- An open tray at the waist of a visitor robot, for 2 kg of leaflets or books placed anywhere in it.
- Datum: the robot's vertical axis and the top edge of its sheet-metal spine.
- The spine is 130 mm wide, with M4 threads in both flanks, 9 mm below the datum, at 3 mm ahead of and 36 mm behind the axis.
- The body covers end under the tray's rim. There the body is about 210 mm wide and reaches 97 mm ahead and 120 behind.
- At the rear, a neck cover is bonded on, 71 mm above the datum.
- A rubber mat, 2 mm thick, is taped onto the floor and covers all but its edge.
- Indoors, wiped daily, always in view.
- 100 a year for this robot; a sister machine takes the same tray in larger numbers.

The tray is always in view and a sister machine shares it, so a mould is worth making. PC-ABS is tough enough for dropped books and takes white paint.

The floor's top lies 5 mm above the spine's edge, and the floor is 2.2 mm thick, like the wall. The wall's sides flare by 1.5 mm over their first 28 mm, about 3 degrees, to release from the core. Its foot is rounded 1.1 mm inside and 3.3 outside, so the thickness stays even round the corner. The rim runs out to the body's surface and covers the edges of the covers below.

Four tabs, 2.5 x 12 mm, hang beside the spine and take the screws from the sides, out of sight. The worst load is 20 N near a front corner, 68 mm straight ahead of one front tab. That tab then carries 20 x 107 / 39 = 55 N, and its hole bears on the screw at about 7 MPa. The floor ahead of it is stressed more: if a strip 60 mm wide took the 20 x 68 = 1360 N mm without the wall's help, it would bend at 28 MPa, about half the yield stress of PC-ABS. The holes are drilled after moulding, which saves side slides. The tabs are thicker than the floor, which will show sink marks above them; the mat hides these.

The model, in build123d:

```python
"""Tray. The origin lies on the robot's axis at ground level, 667 mm below the spine's top edge; the front looks to -y."""

import functools
import math
from build123d import *

def grid(us, vs):
    return [(u, v) for u in us for v in vs]


def both(u):
    return (-u, u)


def polar(r, turn, centre=(0, 0)):
    return (centre[0] + r * math.cos(math.radians(turn)), centre[1] + r * math.sin(math.radians(turn)))


def bolt_circle(r, count, start=0):
    return [polar(r, start + 360 * k / count) for k in range(count)]


CLEAR = {2: 2.4, 2.9: 3.2, 3: 3.4, 3.5: 4.2, 4: 4.5, 5: 5.5, 6: 6.6, 10: 10.5}
WALL = 3
DRAFT = 1
SLOT_Z = (181, 202)
SLOT_R = 173
BODY = [(SLOT_Z[1], SLOT_R, -SLOT_R, SLOT_R, 0, 2, 2), (222, 157, -157, 158, 0, 2, 2), (246, 135, -135, 137, 0, 2, 2),
        (272, 117, -116, 120, 0, 2.1, 2.1), (305, 103, -101, 109, 0, 2.1, 2.3), (355, 96, -92, 105, 0, 2.2, 2.4),
        (430, 97, -90, 107, 0, 2.3, 2.5), (550, 102, -93, 114, 0, 2.3, 2.5), (690, 105, -97, 120, 0, 2.3, 2.5),
        (750, 98, -92, 120, 12, 2.4, 2.7), (810, 85, -80, 120, 25, 2.4, 3.3), (910, 74, -60, 120, 45, 2.4, 4)]
RIM = [(-120, 695), (-40, 696), (20, 700), (58, 714), (77, 745), (80, 780), (74, 816)]  # the tray's rim, from the side
TRAY_FLOOR = 672
BOWL = [(TRAY_FLOOR, 97, -89.5, 89.5, 8, 2.4, 2.6), (700, 98.5, -90.5, 91, 8, 2.4, 2.8), (750, 97, -92, 93, 10, 2.4, 3.2),
        (790, 81, -80, 88, 18, 2.4, 4), (845, 66, -70, 48, 10, 2.4, 4)]  # the hollow of tray and neck
NECK_SEAM = 738  # tray and neck are two pieces
BOWL_WALL = 2.2
SPINE_X = 65
SPINE_TOP = 667
TRAY_TABS, TAB_T = grid((-3, 36), [658]), 2.5
PIVOT = (0, 80, 868)
KNUCKLE_R = 34
CUT, KEEP = Mode.SUBTRACT, Mode.INTERSECT


def level(z):
    """Sketch plane (x, y) that extrudes up."""
    return Plane.XY.offset(z)


def side(x):
    """Sketch plane (y, z) that extrudes to the right."""
    return Plane.YZ.offset(x)


def rounds(plane, spots, d, length, mode=Mode.ADD):
    """Round bosses on a sketch plane."""
    with BuildSketch(plane) as circles:
        with Locations(*spots):
            Circle(d / 2)
    extrude(circles.sketch, length, dir=plane.z_dir, mode=mode)


def holes(plane, spots, d, depth):
    rounds(plane, spots, d, depth, CUT)


def pads(plane, spots, size, length, r=0, mode=Mode.ADD):
    """Rectangular pads on a sketch plane, with corners of radius r."""
    with BuildSketch(plane) as shapes:
        with Locations(*spots):
            RectangleRounded(*size, r) if r else Rectangle(*size)
    extrude(shapes.sketch, length, dir=plane.z_dir, mode=mode)


def pockets(plane, spots, size, depth, r=0):
    pads(plane, spots, size, depth, r, CUT)


def rib(plane, spots, size, height, mode=Mode.ADD, taper=DRAFT):
    """Moulded ribs or notches that taper away from the plane."""
    with BuildSketch(plane) as roots:
        with Locations(*spots):
            Rectangle(*size)
    extrude(roots.sketch, height, taper=taper, mode=mode)


def round_off(piece, places, r):
    """Rounds the edge of a piece that lies nearest to each place."""
    fillet([piece.edges().sort_by_distance(place)[0] for place in places], r)


def row_at(rows, z):
    """The row at height z, on smooth curves through the rows, and the rate at which each size changes there."""
    rates = [[(v - u) / (b[0] - a[0]) for u, v in zip(a, b)] for a, b in zip(rows, rows[1:])]
    slopes = [rates[0], *([2 * p * q / (p + q) if p * q > 0 else 0 for p, q in zip(a, b)] for a, b in zip(rates, rates[1:])), rates[-1]]
    k = max([0] + [i for i, r in enumerate(rows[:-1]) if r[0] <= z])
    h = rows[k + 1][0] - rows[k][0]
    t = (z - rows[k][0]) / h
    terms = list(zip(rows[k], rows[k + 1], slopes[k], slopes[k + 1]))
    return ([a + (b - a) * t * t * (3 - 2 * t) + h * t * (1 - t) * (p * (1 - t) - q * t) for a, b, p, q in terms],
            [(b - a) * 6 * t * (1 - t) / h + p * (1 - t) * (1 - 3 * t) + q * t * (3 * t - 2) for a, b, p, q in terms])


def girth(rows, z, inset=0, count=24):
    """Points round the section at height z, a wall of inset further in."""
    (_, half, y0, y1, mid, n0, n1), rate = row_at(rows, z)
    half, y0, y1 = (v - way * inset * math.hypot(1, s) for v, way, s in zip((half, y0, y1), (1, -1, 1), rate[1:4]))
    points = []
    for c, s in bolt_circle(1, count, 90):
        n, depth = (n1, y1 - mid) if s > 0 else (n0, mid - y0)
        reach = (abs(c) ** n + abs(s) ** n) ** (-1 / n)
        points.append((half * c * reach, mid + depth * s * reach, z))
    return points


def hoop(rows, z, inset):
    return Wire([Edge.make_spline([Vector(p) for p in girth(rows, z, inset)], periodic=True, parameters=list(range(25)))])


def lofted(rows, z0, z1, inset, steps):
    return Solid.make_loft([hoop(rows, z0 + (z1 - z0) * k / steps, inset) for k in range(steps + 1)])


@functools.cache
def skin(inset=0):
    past = 1 if inset > 0 else 0
    return lofted(BODY, BODY[0][0] - past, BODY[-1][0] + past, inset, 30)


@functools.cache
def bowl(wall=0):
    return lofted(BOWL, TRAY_FLOOR - wall, BOWL[-1][0] + wall, -wall, 24)


@functools.cache
def under_rim(inset=0):
    """All that lies under the tray's rim, behind the neck's face and inside the knuckle."""
    chin, brow, crown = (polar(KNUCKLE_R - inset, turn, PIVOT[1:]) for turn in (228, 135, 45))
    nape, tangents = polar(60, -45, crown), [Vector(1, 0), Vector(polar(1, 138))]
    rim = Edge.make_spline([Vector(p) for p in (*RIM, polar(KNUCKLE_R, 228, PIVOT[1:]))], tangents)
    points = [rim @ (k / 24) + (rim % (k / 24)).cross(Vector(0, 0, inset)) for k in range(24)]
    with BuildPart() as room:
        with BuildSketch(side(-130)):
            with BuildLine():
                Spline(*points, chin, tangents=tangents)
                ThreePointArc(chin, brow, crown)
                Polyline(crown, nape, (nape[0], 380), (RIM[0][0], 380), points[0])
            make_face()
        extrude(amount=260, dir=(1, 0, 0))
    return room.part


MIDDLE = [(0, 0)]


@functools.cache
def tray_and_neck():
    """The white lining: the tray's floor and wall, its rim, the neck's face and the knuckle."""
    with BuildPart() as lining:
        pads(level(SPINE_TOP), MIDDLE, (230, 300), 300)
        add(under_rim(), mode=KEEP)
        add(under_rim(WALL) - bowl(BOWL_WALL), mode=CUT)
        add(skin(), mode=KEEP)
        add(bowl(), mode=CUT)
    return lining.part


def tray_moulding():
    x, t = BOWL[0][1], BOWL_WALL
    with BuildPart() as tray:
        add(tray_and_neck())
        pockets(level(NECK_SEAM), MIDDLE, (300, 300), 300)
        split(bisect_by=Plane.YZ)
        round_off(tray, [(x, 0, TRAY_FLOOR), (BOWL[1][1] + t, 0, RIM[1][1] - WALL)], t / 2)
        round_off(tray, [(x + t, 0, TRAY_FLOOR - t)], 1.5 * t)
        mirror(about=Plane.YZ)
        rib(level(TRAY_FLOOR - 1), grid(both(SPINE_X + TAB_T / 2), [y for y, _ in TRAY_TABS]), (TAB_T, 12), -20)
    return tray.part


with BuildPart() as tray:
    add(tray_moulding())
    holes(side(-100), TRAY_TABS, CLEAR[4] + 0.3, 200)

result = tray.part
```
